This part joins a sealed force sensor to a robot wrist. It is bolted on first; the sensor is then lowered in. Heights are from the wrist face, angles from the wrist's pin.

Wrist: 31.5 H7 recess; 6 mm pin at radius 25; four M6 on a 50 mm circle from 45°, with DIN 7984 M6 x 10 screws.

Sensor: 74 mm across, with a 65.92 mm spigot below its shoulder at 16; underside at 7. The spigot has six radial M3 threads at height 11.75, from 15° every 60°, for countersunk screws, and a hole for a 3 mm dowel at radius 29.5, 165°, from 9 to 13. A gland 12.3 mm wide sticks out at 45°, height 14.5. The vent in the middle of the underside needs outside air.

A 0.5 x 8.3 mm strip, flush with the sensor, hides the screws and hooks in beside the gland.

Loads: 400 N axially, 2,000 N in a crash. Coolant splashes. 1,000 a year.

The base has to locate on the wrist, leave its screws reachable from above and then guide the sensor in. That makes it a cup, turned from 6061-T6 bar, milled, and anodised black against coolant.

A 3 mm pilot enters the wrist. The floor is 6.7 mm thick. Counterbores 4.2 mm deep sink the 4 mm screw heads and leave 2.5 mm under them, so 7.5 mm of each screw enters the wrist. The 66 mm bore gives the spigot 0.08 mm of play on diameter.

Six countersunk holes sit 0.05 mm lower than the sensor's threads, so tightening draws the sensor down on the rim. In a 2,000 N pull each screw carries 333 N. The strip's seat is 0.5 mm deep and 8.5 mm wide.

A 15 mm notch, open at the top, lets the gland come down with the sensor. From the middle of the floor a channel 8 mm wide and 1.5 mm deep runs out below it, round one wrist screw's head, to feed the vent and drain the cup.

CAD program (CadQuery, mm):

```python
"""Base."""

import math
import cadquery as cq

HOUSING_D = 74
SHOULDER_Z = 7.5  # the band's lower edge
EDGE = 0.4  # chamfer of outer edges
LEAD_IN = 0.3  # chamfer of bores and spigots
BAND_W = 8.5  # its seat, between the base's shoulder and the sleeve
BAND_T = 0.5
SEAM_Z = SHOULDER_Z + BAND_W  # the sleeve stands on the base's rim
BAND_SEAT_R = HOUSING_D / 2 - BAND_T
RECESS_CORNER = 0.4
PILOT_D = 31.49  # 31.5 h7
PILOT_H = 3
WRIST_PCD = 50
WRIST_COUNT = 4
WRIST_ANGLE = 45
WRIST_THREAD = 6
WRIST_COUNTERBORE_D = 11
WRIST_COUNTERBORE_DEPTH = 4.2
WRIST_PIN_D = 6  # H7, on +X
CLEARANCE = {2: 2.2, 3: 3.4, 4: 4.5, 6: 6.6}
COUNTERSINK = {2: 4.48, 3: 6.72}
DRILL_ANGLE = 140
FLAT = 180
REAM_ROOM = 0.6  # drilled beyond a blind reamed hole
REAM_STOCK = 0.1  # on the diameter
DOWEL_D = 3
DOWEL_PRESS = 0.02  # the hole that holds a dowel is reamed this much under
FLOOR_Z = 6.7
CUP_BORE = 66
CUP_LEAD_IN = 0.5
NOTCH_W = 15  # for the gland
NOTCH_EDGE = 0.5
AIR_WAY_W = 8  # from under the breather out below the gland; it drains the cup too
AIR_WAY_DEPTH = 1.5
BASE_DOWEL_R = 29.5
BASE_DOWEL_ANGLE = 165
BASE_DOWEL_DEPTH = 4.7
SLEEVE_THREAD = 3
SLEEVE_SCREW_COUNT = 6
SLEEVE_SCREW_Z = SHOULDER_Z + BAND_W / 2
SLEEVE_SCREW_R = 36.3  # the heads lie under the band
SLEEVE_SCREW_DRAW = 0.05  # the countersinks lie lower than the threads, and draw the sleeve down on the rim
CABLE_ANGLE = 45
SLEEVE_SCREW_ANGLE = CABLE_ANGLE + 180 / SLEEVE_SCREW_COUNT


def polar(radius, angle, z=0):
    return (radius * math.cos(math.radians(angle)), radius * math.sin(math.radians(angle)), z)


def drill_point(d, angle=DRILL_ANGLE):
    return round(d / 2 / math.tan(math.radians(angle / 2)), 3)


def bore_shape(steps, mouth, point=DRILL_ANGLE):
    """A hole down from z = 0 in steps of (diameter, depth), with a 90 degree mouth and the drill's point."""
    first, (last, deepest) = steps[0][0], steps[-1]
    outline, z = [(0, 0), (mouth / 2, 0)], (first - mouth) / 2
    for d, depth in steps:
        outline += [(d / 2, z), (d / 2, -depth)]
        z = -depth
    outline.append((0, -deepest - drill_point(last, point)))
    return cq.Workplane("XZ").polyline(outline).close().revolve(360, (0, 0), (0, 1))


def reamed_hole(d, depth, mouth):
    return bore_shape([(d, depth), (round(d, 1) - REAM_STOCK, depth + REAM_ROOM)], mouth)


def through_hole(d, depth, lead=LEAD_IN):
    return bore_shape([(d, depth)], d + 2 * lead, point=FLAT)


def countersunk_hole(d, depth, sunk=0):
    return bore_shape([(CLEARANCE[d], depth)], COUNTERSINK[d] + 2 * sunk, point=FLAT)


def sleeve_screw_angles():
    return [SLEEVE_SCREW_ANGLE + k * 360 / SLEEVE_SCREW_COUNT for k in range(SLEEVE_SCREW_COUNT)]


def notched_seat():
    """The band's seat on the base, with the notch along +X."""
    notch = cq.Workplane("XY").box(HOUSING_D, NOTCH_W, BAND_W, centered=(False, True, False))
    return (
        cq.Workplane("XY")
        .circle(BAND_SEAT_R)
        .extrude(BAND_W)
        .cut(notch)
        .edges("|Z")
        .edges(">X")
        .fillet(NOTCH_EDGE)
    )


r, pilot, bore = HOUSING_D / 2, PILOT_D / 2, CUP_BORE / 2
wrist_hole = bore_shape(
    [(WRIST_COUNTERBORE_D, WRIST_COUNTERBORE_DEPTH), (CLEARANCE[WRIST_THREAD], FLOOR_Z)],
    WRIST_COUNTERBORE_D + 2 * LEAD_IN,
    point=FLAT,
)
wrist_pin = through_hole(WRIST_PIN_D, FLOOR_Z)
dowel = reamed_hole(DOWEL_D - DOWEL_PRESS, BASE_DOWEL_DEPTH, DOWEL_D + 2 * LEAD_IN)
countersink = countersunk_hole(SLEEVE_THREAD, r - bore, BAND_SEAT_R - SLEEVE_SCREW_R)
seat = notched_seat().rotate((0, 0, 0), (0, 0, 1), CABLE_ANGLE)

base = (
    cq.Workplane("XZ")
    .polyline([
        (0, -PILOT_H),
        (pilot - CUP_LEAD_IN, -PILOT_H),
        (pilot, CUP_LEAD_IN - PILOT_H),
        (pilot, 0),
        (r - EDGE, 0),
        (r, EDGE),
        (r, SEAM_Z),
        (bore + CUP_LEAD_IN, SEAM_Z),
        (bore, SEAM_Z - CUP_LEAD_IN),
        (bore, FLOOR_Z),
        (0, FLOOR_Z),
    ])
    .close()
    .revolve(360, (0, 0), (0, 1))
    .edges(cq.selectors.NearestToPointSelector((0, 0, FLOOR_Z)))
    .fillet(RECESS_CORNER)
)

# the band's seat, and the notch for the gland
around_seat = cq.Workplane("XY").circle(HOUSING_D).extrude(BAND_W).cut(seat)
base = base.cut(around_seat.translate((0, 0, SHOULDER_Z)))

air_way = (
    cq.Workplane("XY", origin=polar(r / 2, CABLE_ANGLE, FLOOR_Z - AIR_WAY_DEPTH))
    .slot2D(r + AIR_WAY_W, AIR_WAY_W, CABLE_ANGLE)
    .extrude(SHOULDER_Z)
)
base = base.cut(air_way)

wrist_holes = (
    cq.Workplane("XY", origin=(0, 0, FLOOR_Z))
    .polarArray(WRIST_PCD / 2, WRIST_ANGLE, 360, WRIST_COUNT)
    .eachpoint(lambda place: wrist_hole.val().moved(place), True)
)
base = (
    base.cut(wrist_holes)
    .cut(wrist_pin.rotate((0, 0, 0), (1, 0, 0), 180).translate((WRIST_PCD / 2, 0, 0)))
    .cut(dowel.translate(polar(BASE_DOWEL_R, BASE_DOWEL_ANGLE, FLOOR_Z)))
)

countersink = countersink.rotate((0, 0, 0), (0, 1, 0), 90).translate(
    (BAND_SEAT_R, 0, SLEEVE_SCREW_Z - SLEEVE_SCREW_DRAW)
)
for angle in sleeve_screw_angles():
    base = base.cut(countersink.rotate((0, 0, 0), (0, 0, 1), angle))

result = base
```
